This part closes the rear of an 86 mm stepping motor and holds its rear bearing true to the stator's honed 52.2 mm bore, in 30,000 motors a year. Measured back from the stator's rear face, the rotor ends at -3.3 mm, the coil ends with their insulation take up 0 to 8 mm between a 55 mm bore and 74.8 mm across flats, a ring-shaped circuit board 76 mm across flats with a 56 mm bore lies at 8 to 9.2 mm, the 35 mm bearing ends at 14 mm with 2.8 mm of spring washers and shim behind it, and the 15 mm shaft ends at 16.4 mm and must be stopped after another 0.4 mm. Four M4 screws on a 76 x 47 mm pattern reach 6.8 mm past the face, four leads rise through the top at 13.7 mm under an outlet held by two M2.5 screws 23 mm apart at 8.5 mm, the machine's earth wire brings an M4 ring terminal, and the bearing puts 99 N sideways and the springs up to 180 N rearward on the part. The motor's mounting screws stand on a 69.6 mm square and need the four corners free.

The bearing has to run true to the stator bore, so the 52.18 mm spigot, the face against the stator and the bearing seat with its floor are turned in one chucking. The threaded holes are drilled and tapped, and the rest is die cast in A380, with 1.1° of draft outside and 2.3° inside.

The spigot is formed by the tips of eight ribs on the central hub, which leaves the room round the hub free for coil ends and board. Its root lies 0.5 mm below the face, so the root radius clears the stack's sharp bore edge.

The seat's floor is at 16.8 mm and serves both the springs and the shaft's stop. With 3.2 mm of metal behind it, the rear face lies 20 mm from the stator. The M4 threads are 9 mm deep for the 6.8 mm of screw. One of these holes runs through to a recess 5 mm below the rear face, where it takes the earth screw. A notch 14.2 mm wide, open toward the stator, lets the soldered leads drop in sideways.

CAD program (CadQuery, mm):

```python
"""Rear bracket. z runs rearward from the motor's mounting face, so the stator's rear face lies at z = 76.5; y is up."""

import math
import cadquery as cq

FRAME = 85.5
LENGTH = 96.5
LOBE_WIDTH = 56.6
LOBE_R = 4.75
SCOOP_R = 6
TIE_X, TIE_Y = 76, 47
TIE_D, TIE_PITCH = 4, 0.7
TIE_THREAD_DEPTH, TIE_DRILL_DEPTH = 9, 11.5
FLANGE_LENGTH = 12.5
STOCK = 0.5
SEAT_STOCK = 0.25
FLANGE_CORE_DRAFT = 3
BRACKET_DRAFT, BRACKET_CORE_DRAFT = 1.1, 2.3
SHALLOW_DRAFT = 10
CAST_FILLET = 1
ROOM_CORNER_R = 3
HUB_D = 40.5
RIB_WIDTH = 4.6
SPIGOT_LENGTH, SPIGOT_PLAY = 2, 0.02
SPIGOT_SINK, SPIGOT_SINK_WIDTH, SPIGOT_ROOT_R = 0.5, 2, 0.4  # the root's radius lies below the stator face, clear of the stack's sharp bore
REAR_RELIEF_D = 9
RELIEF_DEPTH = 1
LOBE_CORE_D = 5
LEAD_IN = 0.5
SHEET = 0.5
STATOR_SHEETS = 128
STACK = STATOR_SHEETS * SHEET
STACK_END = FLANGE_LENGTH + STACK
POLES = 8
POLE_ANGLE = 360 / POLES
BORE_D = 52.2
YOKE = 37.5  # apothem of the yoke's inside
BEARING_D = 35
BEARING_WIDTH = 11
SEAT_D = BEARING_D + 0.01  # H6
REAR_BEARING_Z = 79.5  # both bearings stop on shoulders of the shaft
WAVE_SHEET = 0.4
WAVE_WASHERS = 3
WAVE_HEIGHT = 1.7
SHIM = 0.3
WAVE_Z = REAR_BEARING_Z + BEARING_WIDTH
REAR_SEAT_Z = WAVE_Z + WAVE_HEIGHT + (WAVE_WASHERS - 1) * WAVE_SHEET + SHIM
BRACKET_EDGE_R = 1.5
BRACKET_ROOM, BRACKET_FLOOR = 39, 93.5
LEAD_NOTCH_WIDTH, LEAD_NOTCH_LENGTH = 14.2, 15.9
EARTH_AT, EARTH_Z = (TIE_X / 2, -TIE_Y / 2), LENGTH - 5
EARTH_SEAT_R, EARTH_WALL, EARTH_DRAFT = 5, 2, 5
OUTLET_SCREW_SPAN = 23
OUTLET_SCREW_Y = 8.5
OUTLET_SCREW_D = 2.5
OUTLET_SCREW_LENGTH = 6


def slope(degrees):
    return math.tan(math.radians(degrees))


def body_outline():
    """The square with its four corners scooped out for the mounting screws."""
    inner = LOBE_WIDTH / 2 + 1
    return (
        cq.Sketch()
        .rect(FRAME, LOBE_WIDTH)
        .rect(LOBE_WIDTH, FRAME)
        .clean()
        .vertices("<X or >X or <Y or >Y")
        .fillet(LOBE_R)
        .reset()
        .vertices(cq.selectors.BoxSelector((-inner, -inner, -1), (inner, inner, 1)))
        .fillet(SCOOP_R)
        .reset()
    )


def octagon(apothem, corner_r):
    return (
        cq.Sketch()
        .regularPolygon(apothem / math.cos(math.pi / POLES), POLES, POLE_ANGLE / 2)
        .vertices()
        .fillet(corner_r)
        .reset()
    )


def coil_room(apothem, mouth, floor, hub_end, angle):
    """For a casting: the room for the coil ends, and the hub that stands in it with a rib under each pole."""
    flare = abs(hub_end - floor) * slope(angle)
    star = cq.Sketch().circle(HUB_D / 2 + flare)
    for i in range(POLES // 2):
        star = star.rect(BORE_D + 2 * (STOCK + flare), RIB_WIDTH + 2 * flare, angle=i * POLE_ANGLE)
    star = star.clean().vertices().fillet(CAST_FILLET / 2 + flare).reset()
    hub = cq.Workplane("YX", origin=(0, 0, floor)).placeSketch(star).extrude(floor - hub_end, taper=angle)
    room = (
        cq.Workplane("XY", origin=(0, 0, mouth))
        .placeSketch(octagon(apothem, ROOM_CORNER_R))
        .extrude(floor - mouth, taper=angle)
        .cut(hub)
        .edges(">Z")
        .fillet(CAST_FILLET)
    )
    return room, hub


def lobe_cores(z):
    """Cored holes in the four lobes without a screw."""
    return (
        cq.Workplane("XY", origin=(0, 0, z))
        .rarray(TIE_Y, TIE_X, 2, 2)
        .circle(LOBE_CORE_D / 2)
        .extrude(BRACKET_FLOOR - z, taper=BRACKET_CORE_DRAFT)
        .edges(">Z")
        .fillet(CAST_FILLET)
    )


def face_cut(face):
    """What the lathe takes from a casting's stator side, leaving the spigot."""
    r, end, far = (BORE_D - SPIGOT_PLAY) / 2, face - SPIGOT_LENGTH, face - 2 * SPIGOT_LENGTH
    root, sink_r = face + SPIGOT_SINK, r + SPIGOT_SINK_WIDTH
    return (
        cq.Workplane("XZ")
        .moveTo(0, end)
        .lineTo(r - LEAD_IN, end)
        .lineTo(r, end + LEAD_IN)
        .lineTo(r, root - SPIGOT_ROOT_R)
        .tangentArcPoint((SPIGOT_ROOT_R, SPIGOT_ROOT_R))
        .lineTo(sink_r, root)
        .lineTo(sink_r, face)
        .lineTo(FRAME, face)
        .lineTo(FRAME, far)
        .lineTo(0, far)
        .close()
        .revolve(360, (0, 0, 0), (0, 1, 0))
    )


def seat_cut(mouth, floor):
    """A bearing seat with its lead-in."""
    r = SEAT_D / 2
    return (
        cq.Workplane("XZ")
        .polyline([(0, mouth), (r + LEAD_IN, mouth), (r, mouth + LEAD_IN), (r, floor), (0, floor)])
        .close()
        .revolve(360, (0, 0, 0), (0, 1, 0))
    )


def lead_notch(start):
    """Corners of the bracket's lead notch, across and back from its front edge."""
    right = [(LEAD_NOTCH_WIDTH / 2 - y * slope(FLANGE_CORE_DRAFT), y) for y in (start, LEAD_NOTCH_LENGTH)]
    return [*right, *[(-x, y) for x, y in reversed(right)]]


def earth_seat():
    """The cast step for the earth screw and the host's ring terminal, open to the side and to the scoop."""
    x, y = EARTH_AT
    depth = LENGTH - EARTH_Z
    flare = depth * slope(EARTH_DRAFT)
    width = 4 * EARTH_SEAT_R + 2 * flare
    seat = cq.Sketch().rect(width, width).vertices().fillet(EARTH_SEAT_R + flare).reset()
    return (
        cq.Workplane("YX", origin=(x + EARTH_SEAT_R, y - EARTH_SEAT_R, LENGTH))
        .placeSketch(seat)
        .extrude(depth, taper=EARTH_DRAFT)
        .edges("<Z")
        .fillet(CAST_FILLET)
    )


def bracket_casting():
    front, hub_end, seat_floor = STACK_END - STOCK, STACK_END - SPIGOT_LENGTH - STOCK, REAR_SEAT_Z - STOCK
    room, hub = coil_room(BRACKET_ROOM, front, BRACKET_FLOOR, hub_end, BRACKET_CORE_DRAFT)
    # the wall behind the earth seat
    backing_top = BRACKET_FLOOR + STOCK
    backing = (
        cq.Workplane("YX", origin=(*EARTH_AT, backing_top))
        .circle(EARTH_SEAT_R + EARTH_WALL)
        .extrude(backing_top - (EARTH_Z - EARTH_WALL), taper=EARTH_DRAFT)
        .intersect(cq.Workplane("XY").placeSketch(octagon(BRACKET_ROOM + STOCK, ROOM_CORNER_R)).extrude(LENGTH))
    )
    seat = (
        cq.Workplane("XY", origin=(0, 0, hub_end))
        .circle(SEAT_D / 2 - SEAT_STOCK)
        .extrude(seat_floor - hub_end, taper=BRACKET_CORE_DRAFT)
        .edges(">Z")
        .fillet(CAST_FILLET)
    )
    relief = (
        cq.Workplane("XY", origin=(0, 0, seat_floor))
        .circle(REAR_RELIEF_D / 2)
        .extrude(REAR_SEAT_Z + RELIEF_DEPTH - seat_floor, taper=SHALLOW_DRAFT)
        .edges(">Z")
        .fillet(CAST_FILLET)
    )
    notch = (
        cq.Workplane("XZ", origin=(0, FRAME / 2, STACK_END))
        .polyline(lead_notch(-STOCK))
        .close()
        .extrude(FRAME / 2 - YOKE)
        .faces(">Z")
        .edges("|Y")
        .fillet(CAST_FILLET)
    )
    return (
        cq.Workplane("XY", origin=(0, 0, front))
        .placeSketch(body_outline())
        .extrude(LENGTH - front, taper=BRACKET_DRAFT)
        .edges(">Z")
        .fillet(BRACKET_EDGE_R)
        .union(hub)
        .cut(room)
        .union(backing)
        .cut(earth_seat())
        .cut(seat)
        .cut(relief)
        .cut(lobe_cores(front))
        .cut(notch)
    )


OUTLET = cq.Plane(
    origin=(0, FRAME / 2 - STOCK * slope(BRACKET_DRAFT), STACK_END),
    xDir=(-1, 0, 0),
    normal=(0, 1, slope(BRACKET_DRAFT)),
)
OUTLET_SCREWS = [(side * OUTLET_SCREW_SPAN / 2, OUTLET_SCREW_Y) for side in (-1, 1)]

bracket = (
    bracket_casting()
    .cut(face_cut(STACK_END))
    .cut(seat_cut(STACK_END - SPIGOT_LENGTH, REAR_SEAT_Z))
    .copyWorkplane(cq.Workplane("YX", origin=(0, 0, STACK_END)))
    .rarray(TIE_Y, TIE_X, 2, 2)
    .cboreHole(TIE_D - TIE_PITCH, TIE_D, TIE_THREAD_DEPTH, TIE_DRILL_DEPTH)
    .copyWorkplane(cq.Workplane("XY", origin=(*EARTH_AT, LENGTH)))
    .hole(TIE_D, LENGTH - STACK_END)
    .copyWorkplane(cq.Workplane(OUTLET))
    .pushPoints(OUTLET_SCREWS)
    .hole(OUTLET_SCREW_D, OUTLET_SCREW_LENGTH)
)

result = bracket
```
